Eight light beams, 9 mm apart, must enter one column of microplate wells from above while the plate's drawer passes below. In mm from the aluminium deck's top and the middle of the row, M3 screws come up through the deck at −80 and 103; the drawer and its belt fill −72 to 95.5, up to 46.5, with the wells' bottoms at 31.5; under them a fixed lower lens bar fills −74 to 53.5, up to 20; each beam has a lens 6 in diameter, 2.6 thick, focal length 10, and a fibre whose tip sits 70 up, in a ferrule 3 in diameter for 4 and then 5 for 8. A hood rests at 64, between −85.2 and 108.2, with M3 screws at ±60, a central opening 15 x 88 and foam up to 70.5, and must lift off without disturbing the lenses once the fibres are out; the air reaches 45 °C, stray light spoils readings, and 1,500 are made a year.

If the lenses hung from the hood, each removal would disturb them. So this is a bridge on two legs of its own, screwed to the deck, with a boss that rises through the hood's opening.

Its underside is at 48 mm, 1.5 mm over the highest moving part, and the legs stand 2.5 mm or more clear of drawer and belt, and 1 mm clear of the lower lens bar. Each lens is glued from below into a seat 3 mm deep, so it stays 0.4 mm inside the bar. The fibre's tip is then 19 mm from the lens, which images it 10 x 19 / 9 = 21 mm below, near the well's bottom. A 2.4 mm bore over each lens keeps the beam narrow.

The boss ends at 80 mm. Set screws at 76.5 mm clamp the ferrules above the foam, within reach with the hood on.

Milling from 6061-T6 puts seats and fibre bores on common axes. Over the 63 mm row, 25 K adds 63 x 25 x 24 x 10⁻⁶ = 0.04 mm, and the deck grows alike. Black anodising cuts reflections.

The part in CadQuery (millimetres):

```python
"""Upper lens bar."""

import cadquery as cq

PITCH = {2: 0.4, 2.5: 0.45, 3: 0.5, 4: 0.7}
FERRULE_BORE = 3.1
LENS_SEAT = 6.1
CHAMBER_Y = (-85, 108)
CHAMBER_H = 64
BAR_W = 14
LEG_W = 10
BOSS_L = 78
BOSS_Z = 80
BAR_SCREWS = (-60, 60)
BAR_Z, LENS_SUNK, STOP_D, TIP_Z, TIP_L, FERRULE_SEAT = 48, 3, 2.4, 70, 4, 5.2
BAR_FEET, CLAMP_Z = (CHAMBER_Y[0] + LEG_W / 2, CHAMBER_Y[1] - LEG_W / 2), BOSS_Z - 3.5
WELL_PITCH = 9
ROWS = [(i - 3.5) * WELL_PITCH for i in range(8)]


def bores(plane, places, d, depth):
    """Flat-bottomed holes into the face that looks along the plane's z."""
    return plane.pushPoints(places).circle(d / 2).extrude(-depth)


def drilled(plane, places, d, depth):
    """Blind holes that end in the drill's point."""
    drill = (
        cq.Workplane("XZ")
        .polyline([(0, 0), (d / 2, 0), (d / 2, -depth), (0, -depth - 0.3 * d)])
        .close()
        .revolve(360, (0, 0, 0), (0, 1, 0))
        .val()
    )
    return plane.pushPoints(places).eachpoint(lambda loc: drill.moved(loc), useLocalCoordinates=True)


def tapped(plane, places, d, depth):
    """Blind threads, with the core hole under them."""
    core = drilled(plane, places, d - PITCH[d], depth + 3 * PITCH[d])
    return bores(plane, places, d, depth).union(core)


def above(z):
    """The plane of a face that looks up."""
    return cq.Workplane("XY", origin=(0, 0, z))


def below(z=0):
    """The plane of a face that looks down; its x and y are those of the piece, swapped."""
    return cq.Workplane("YX", origin=(0, 0, z))


(y0, y1), boss, rows = CHAMBER_Y, BOSS_L / 2, [(0, y) for y in ROWS]
bar = (
    cq.Workplane("YZ")
    .polyline([
        (y0, 0), (y0 + LEG_W, 0), (y0 + LEG_W, BAR_Z), (y1 - LEG_W, BAR_Z), (y1 - LEG_W, 0), (y1, 0),
        (y1, CHAMBER_H), (boss, CHAMBER_H), (boss, BOSS_Z),
        (-boss, BOSS_Z), (-boss, CHAMBER_H), (y0, CHAMBER_H),
    ])
    .close()
    .extrude(BAR_W / 2, both=True)
    .edges("|X")
    .filter(lambda e: e.Center().z > BAR_Z - 1)
    .fillet(4.2)
)
bar = (
    bar.cut(drilled(below(BAR_Z), [(y, 0) for y in ROWS], LENS_SEAT, LENS_SUNK))
    .cut(bores(above(BOSS_Z), rows, STOP_D, BOSS_Z))
    .cut(drilled(above(BOSS_Z), rows, FERRULE_BORE, BOSS_Z - BAR_Z - 7))
    .cut(drilled(above(BOSS_Z), rows, FERRULE_SEAT, BOSS_Z - TIP_Z - TIP_L))
    .cut(bores(cq.Workplane("YZ", origin=(BAR_W / 2, 0, 0)), [(y, CLAMP_Z) for y in ROWS], 3, BAR_W / 2))  # set screws
    .cut(tapped(above(CHAMBER_H), [(0, y) for y in BAR_SCREWS], 3, 7))
    .cut(tapped(below(), [(y, 0) for y in BAR_FEET], 3, 7))
)

result = bar
```
